If the controller fails, a robot's forearm runs against a hard stop at the elbow. A sacrificial buffer on each side of a rib has to absorb the hit; two per robot, so 2,000 a year.

Datum: the M6 thread in the rib's flat flank, 132 mm from the elbow's axis. The flank is the buffer's seat. The lug that strikes it has a flat face parallel to the flank, and first contact must come exactly 20 mm from the flank. There is solid metal 12 mm from the thread's axis on both sides, so nothing may grow beyond that, folded or not.

The hit brings about 280 J. After 7 mm of travel the castings themselves would touch. They should feel as little force as possible. The place is open to splashes, and a mechanic replaces the buffer after each hit.

280 J within 7 mm needs at least 40 kN, and only if the force stays constant. A spring or rubber block rises from zero and would peak at twice that. A thin steel tube that folds comes close to constant force, and it doesn't throw the arm back.

So the buffer is a cup turned from soft S235 bar and zinc plated. Its tube is 17.5 mm outside and 13.5 mm inside, a 2 mm wall. The 40 kN is an estimate, and samples must be crushed before release, to measure their force and their folded width.

A 3 mm floor with a 6.6 mm hole sits on the rib. The screw's button head, 10.5 mm wide, lies inside the cup and ends about 6 mm above the rib. Folded by 7 mm, the cup is still 13 mm long, so the head is never struck. The open end has a 21 mm flange, 3 mm thick, which meets the lug and leaves 1.5 mm to the metal on either side. Total length is 20 mm.

Folded, the cup is too wide for its place, and no cure was found within the brief. Its 14 mm of free tube shorten to 7 mm. Steel keeps its volume, so even an evenly swelling tube grows by √2, from 8.75 to 12.4 mm from the axis. A single outward fold adds √(7² − 3.5²) = 6 mm and reaches about 15 mm, 3 mm past the limit. There it would jam against the metal, and the force would climb above 40 kN.

Other tubes fail too. A narrower one must still let the screw's head through and keep its 97 mm² of steel; at 16 mm outside and 11.5 mm inside, its fold would reach 14 mm. Two short folds would grow less, but they are four walls high, 8 mm, and only 7 mm are left. An inward fold would close the bore over the screw, which the mechanic has to undo.

So the lead engineer must choose before the cup is released, for either way changes the brief. The smaller change is to mill the metal on both sides back from 12 to 16 mm from the thread's axis. On one side that metal is the elbow's wall at the foot of the rib, 12 mm thick. Milling leaves 8 mm, and (8/12)² = 44% of its bending strength. On the other side it is the arm at the foot of the lug, and milling there lengthens the hit's lever on the lug from 12 to 16 mm, which bends it a third more. So rib, wall and lug must be calculated for the 40 kN before any casting is milled. If they don't hold, the stop needs another place with 16 mm free on both sides, and thread, rib and lug move with it.

The model, in OpenSCAD:

```openscad
// Axis 3 stop buffer.

$fn = 96;

CLEARANCE_6 = 6.6;
LEAD_IN = 0.5;

// Turned steps [diameter, top z]
outside = [[17.5, 17], [21, 20]];  // 40 kN over 7 mm
inside = [[CLEARANCE_6, 3], [13.5, 20]];

body_r = outside[0][0] / 2;
body_top = outside[0][1];
head_r = outside[1][0] / 2;
overall = outside[1][1];

hole_r = inside[0][0] / 2;
floor_z = inside[0][1];
bore_r = inside[1][0] / 2;

// A solid of revolution about z through points [r, z].
module spun(profile) {
    rotate_extrude()
        polygon(profile);
}

module buffer() {
    spun([
        // outside, with a chamfer on every outer corner
        [body_r - LEAD_IN, 0],
        [body_r, LEAD_IN],
        [body_r, body_top],
        [head_r - LEAD_IN, body_top],
        [head_r, body_top + LEAD_IN],
        [head_r, overall - LEAD_IN],
        [head_r - LEAD_IN, overall],
        // inside, with sharp edges
        [bore_r, overall],
        [bore_r, floor_z],
        [hole_r, floor_z],
        [hole_r, 0]
    ]);
}

buffer();
```
